Inside a fibre cleaver's aluminium head, a carbide blade must ride on a light spring so that the finger's force never reaches the glass. Design the slider that carries it. Heights are from the seat in the head on which it rests.

- Above the seat: a 5.5 mm round bore. Below it: a 3.5 mm square way, 4.86 mm long, open at the bottom.
- Blade: 3.4 mm wide, 1 mm thick, 4.5 mm high. Its edge must stand 6.5 mm below the seat and stay square to the fibre within 1 degree.
- Nothing but the blade may project from the way.
- Spring: 3 mm outside, 4.9 mm long as fitted, backed by a flat face 5.9 mm above the seat. Force about 0.3 N.
- The slider must be free to rise at least 1 mm, and must not stick under that force.
- 8,000 a year.

With only 0.3 N behind it, the slider has to move freely, yet it must not twist. A square shank of 3.46 mm in the 3.5 mm way has 0.04 mm of play, which lets the edge turn by 0.04 / 3.46, or about 0.7 degrees.

Brass C360 cuts cleanly and slides well on aluminium. The part is drilled and parted from 5 mm bar; the shank's 4.9 mm diagonal just fits inside it. Shank and blade slit are milled in one set-up, so they are square to each other.

The round body is 4.4 mm high and rests on the seat by its shoulder, leaving 1.5 mm of lift. A pocket 3.2 mm wide and 3.4 mm deep takes most of the spring, whose foot stands 1 mm above the seat.

The 4.8 mm shank ends just inside the way. Its slit is 2.8 mm deep, so the blade projects 1.7 mm and the edge lies at 6.5 mm. The slit is 1.2 mm wide: the blade is bonded against its floor and one wall.

CAD program (CadQuery, mm):

```python
"""Blade holder. z = 0 is the shank's lower end; the seat in the head is at z = shank_l."""

import cadquery as cq

way_w = 3.5
blade_t = 1
holder_d, holder_l, holder_chamfer = 5, 9.2, 0.3
shank_w, shank_l, slit_w, slit_depth = way_w - 0.04, 4.8, 1.2, 2.8
pocket_d, pocket_depth = 3.2, 3.4

# a round body with the spring's pocket, on a square shank
holder = (
    cq.Workplane("XY")
    .workplane(offset=shank_l)
    .circle(holder_d / 2)
    .extrude(holder_l - shank_l)
    .faces(">Z")
    .edges()
    .chamfer(holder_chamfer)
    .faces(">Z")
    .workplane()
    .hole(pocket_d, pocket_depth)
)
shank = cq.Workplane("XY").box(shank_w, shank_w, shank_l, centered=(True, True, False))

# the blade is bonded against the slit's floor and its wall at x = -blade_t / 2, which centres it
slit = (
    cq.Workplane("XY")
    .box(slit_w, shank_w, slit_depth, centered=(False, True, False))
    .translate((-blade_t / 2, 0, 0))
)

result = holder.union(shank).cut(slit)
```
